When the screws of a control box's plastic hood are taken out, the hood should stay where it is and not drop onto the electrics, so a support is wanted inside each end wall of the box. The wall is 1.5 mm steel, flat for 256 mm between its corner radii, with an upright butt seam 102 mm to one side of its middle; the hood's skirt is 3 mm thick, hangs 0.5 mm off the wall and ends 22 mm below the box's rim, and a fan begins 60 mm below the rim. The hood weighs about 0.7 kg and someone may lean a hand on it; 600 supports a year.

The skirt's inner face is 3.5 mm from the wall, so a bar 4 mm thick catches its whole edge and goes no farther into the box than it must. I use 12 x 4 mm S235 flat bar, sawn to 200 mm and otherwise untouched, which is about the cheapest piece that can do this.

At 200 mm it stays on the flat of the wall, 28 mm short of each corner radius and 2 mm short of the seam, and still carries the skirt over most of its width. The 12 mm height gives room to weld it to the thin wall and ends well above the fan.

It is set with its top 0.2 mm below the skirt. The screws then fix the hood's height, and the hood sinks only that far when they come out. It is coated together with the box.

The part in OpenSCAD (millimetres):

```openscad
// Hood ledge.

$fn = 96;

LEDGE = [4, 200, 12];

// Its top, z = 0, lies 22.2 below the box's rim; the hood's skirt stands on it once the screws are out
module hood_ledge() {
    translate([0, -LEDGE.y / 2, -LEDGE.z])
        cube(LEDGE);
}

hood_ledge();
```
